Three small spring-steel clamps hold the probe card holder down on a prober's platen. Each is tightened by one screw, and operators change holders without tools. Design the screw.

Datum is the platen's top. The platen is cast aluminium with an M3 thread 7 mm deep. The clamp is a strip 8 mm wide and 1.5 mm thick with a 3.4 mm hole, and its upper face lies about 1.6 mm above the datum at the screw. It bears on the holder 10 mm to one side of the screw and on the platen 4.5 mm to the other.

The needles push the holder up with at most 20 N. If one clamp took it all, its screw would see 20 x 14.5 / 4.5 = 64 N.

Fingers, sometimes gloved, turn it many times over the machine's life, beside open wafers, so it must not shed plating or rust. 450 pieces a year.

Because holders are changed by hand, the screw gets a knurled head, 8 mm across and 6 mm high overall. The lowest 2 mm of that is a plain collar of 5.5 mm. It presses on the clamp around the 3.4 mm hole and lifts the knurl off the strip, so fingertips can get round it.

The M3 shank is 7 mm long. With 1.6 mm taken up by the clamp, 5.4 mm enters the platen, nearly twice the diameter, and the tip stays clear of the thread's end at 7 mm.

Under the head the thread ends in a 1 mm relief, 2.3 mm across. That is the weakest section: 64 N / 4.15 mm² = 15 MPa, which is little for any steel.

I turn it from 303 stainless and passivate it. It cuts well, and there is no plating to wear off near the wafers. The tip is chamfered so that it finds its thread.

The model, in FreeCAD:

```python
"""Clamp screw."""

import FreeCAD as App
import Part
from FreeCAD import Vector

PITCH = {2.5: 0.45, 3: 0.5, 4: 0.7, 5: 0.8, 6: 1, 8: 1.25}
CLAMP_SCREW = (3, 7, 8, 6)


def turned(profile):
    """Revolves a profile of (diameter, z) about an upright axis."""
    points = [Vector(d / 2, 0, z) for d, z in profile]
    half = Part.Face(Part.makePolygon(points + points[:1]))
    return half.revolve(Vector(0, 0, 0), Vector(0, 0, 1), 360)


def make_thumb_screw(d, length, head, height):
    """Its head is knurled. z = 0 is the collar's underside, about 1.6 above the platen's top."""
    root, relief = d - 1.4 * PITCH[d], 2 * PITCH[d]
    return turned([(0, -length), (root, -length), (d, (d - root) / 2 - length), (d, -relief), (root, -relief), (root, 0), (d + 2.5, 0), (d + 2.5, 2), (head - 0.8, 2), (head, 2.4),
                   (head, height - 0.6), (head - 1.2, height), (0, height)])


result = make_thumb_screw(*CLAMP_SCREW)
Part.show(result)
```
